- **Part wanted:** the upper wall of a pump impeller, which also drives it from the shaft.
- **Datum:** the upper edges of the blades, on the shaft's axis.
- **Blades:** six, of 1 mm stainless 304, running from radius 20 to 52 mm. They are joined to this part's underside. The impeller's lower wall has a 105 mm rim.
- **Shaft:** 16 mm, with four grooves 4 mm wide whose floors lie 6.25 mm from the axis.
- **Clamping:** sleeves of at least 21 mm outside diameter press on it from above and below, round the shaft.
- **Above:** a fixed plate, 4 mm over the datum. The rotor must be free to lift 2.5 mm during assembly.
- **Torque:** six impellers share a starting peak of 70 N m, so 11.7 N m each, at speeds up to 2,920 rpm.
- **Supply:** 36,000 a year, for clean water to 90 °C.

A flat disc is enough here: it closes the blade passages, and its own bore can carry the drive. At 36,000 a year it is blanked from stainless 304, which also welds to the blades. Bore and rim are cut in one stroke, so the rim runs true to the shaft.

Thickness is pinned from both sides. The plate is 4 mm up and the rotor must lift 2.5 mm, which leaves 1.5 mm. The drive needs all of it. Four keys stand into the 16.1 mm bore and meet the walls of the shaft's grooves over a depth of 1.35 mm, at a mean radius of 7.1 mm. At the starting peak they bear 11,700/(4 × 7.1 × 1.35 × 1.5) = 203 MPa. A 1 mm disc would see 305 MPa, above the 210 MPa or so at which 304 yields.

The keys are 3.9 mm wide in 4 mm grooves and stop 0.15 mm short of the floors, so the 16.1 mm bore does the centring. The rim is 105 mm, level with the lower wall's.

The model, in FreeCAD:

```python
"""Impeller back shroud."""

import FreeCAD as App
import Part
from FreeCAD import Vector

IMPELLER_D = 105
HUB_T = 1.5
SHAFT_D = 16
SHAFT_BORE = SHAFT_D + 0.1
SPLINES = 4
SPLINE_W = 4
SPLINE_ROOT_R = 6.25
SPLINE_KEY_W, SPLINE_KEY_R = SPLINE_W - 0.1, SPLINE_ROOT_R + 0.15
IMPELLER_DISC = (IMPELLER_D, SHAFT_BORE, SPLINES, SPLINE_KEY_R, SPLINE_KEY_W)


def keyed_disc(outer, bore, keys, key_r, key_w, thickness):
    """A disc whose keys stand into its bore as far as key_r."""
    disc = Part.makeCylinder(outer / 2, thickness)
    disc = disc.cut(Part.makeCylinder(bore / 2, thickness))
    key = Part.makeBox(bore / 2, key_w, thickness, Vector(key_r, -key_w / 2, 0))
    ring = [key.rotated(Vector(0, 0, 0), Vector(0, 0, 1), i * 360 / keys) for i in range(keys)]
    return disc.multiFuse(ring).removeSplitter()


shroud = keyed_disc(*IMPELLER_DISC, HUB_T)

result = shroud
Part.show(result)
```
